A flat aluminium link, 5 mm thick with a 13.2 mm eye, swings by hand on a 10 mm stainless post. Design what goes between them. The post has a 22 mm foot, and the link's underside is 5 mm above it. In that gap there are also four disc springs, 20 mm outside and 10.2 mm inside, which are 3 mm high together when they press upward with 230 N. Above the link comes a 20 mm washer, which must bear on the link itself. Sideways the link pulls with up to 220 N. Everything gets wet and sandy, and nobody will grease it. Two metals that differ should not touch here. Quantity: 400 a year.

Acetal runs dry on stainless, doesn't rust, and keeps the aluminium link off the steel post. The bush is round, so it is turned from rod.

The springs leave 5 - 3 = 2 mm of the gap, and that is the flange's thickness. It is 22 mm across, so the springs' 20 mm rims are backed all round. The sleeve above it is 13.1 mm outside and 10.1 mm inside, which leaves 0.1 mm of play on the diameter both inside and out, and a 1.5 mm wall. It is 4.7 mm tall, 0.3 mm short of the link, so the washer clamps the link and the spring force becomes friction that holds it where it is put.

Under 220 N the sleeve sees 220 / (13.1 x 4.7) = 3.6 MPa, which is light for acetal. Both outer ends have a 0.3 mm chamfer.

The part in FreeCAD (millimetres):

```python
"""Brace bush. The link (the brace) turns on its sleeve; disc springs on the post's foot press the bush and the link up against the washer. z = 0 is the link's underside, 5 above the foot"""

import FreeCAD as App
import Part
from FreeCAD import Vector

DECK_Z = 160
ARM_D = 22
PLAY = 0.1
FRAME_T = 10
FORK_SEAT_DEPTH = 2
POST_FOOT_H = 15
POST_D = 10
BRACE_T = 5
BRACE_EYE = 13.2
BUSH_BODY_D = 22
BUSH_PLAY = 0.3
BUSH_CHAMFER = 0.3
BRACE_SPRING, BRACE_SPRINGS, BRACE_SQUEEZE = (20, 10.2, 0.5, 1.15), 4, 1.6  # DIN 2093 C 20
FRAME_TOP = DECK_Z + FRAME_T
ARM_LOW = FRAME_TOP - FORK_SEAT_DEPTH
ARM_TOP = ARM_LOW + ARM_D
BRACE_SPRING_H = BRACE_SPRING[3] - BRACE_SQUEEZE / BRACE_SPRINGS
BUSH_D, BUSH_BORE, BUSH_SLEEVE, BUSH_BODY = BRACE_EYE - PLAY, POST_D + PLAY, BRACE_T - BUSH_PLAY, ARM_TOP - FRAME_TOP - POST_FOOT_H - BRACE_SPRINGS * BRACE_SPRING_H

sleeve = Part.makeCylinder(BUSH_D / 2, BUSH_SLEEVE)
body = Part.makeCylinder(BUSH_BODY_D / 2, BUSH_BODY, Vector(0, 0, -BUSH_BODY))
bush = sleeve.fuse(body).removeSplitter()
ends = [e for e in bush.Edges if min(abs(e.CenterOfMass.z + BUSH_BODY), abs(e.CenterOfMass.z - BUSH_SLEEVE)) < 0.01]
bush = bush.makeChamfer(BUSH_CHAMFER, ends)
bush = bush.cut(Part.makeCylinder(BUSH_BORE / 2, BUSH_BODY + BUSH_SLEEVE + 2, Vector(0, 0, -BUSH_BODY - 1)))

result = bush
Part.show(result)
```
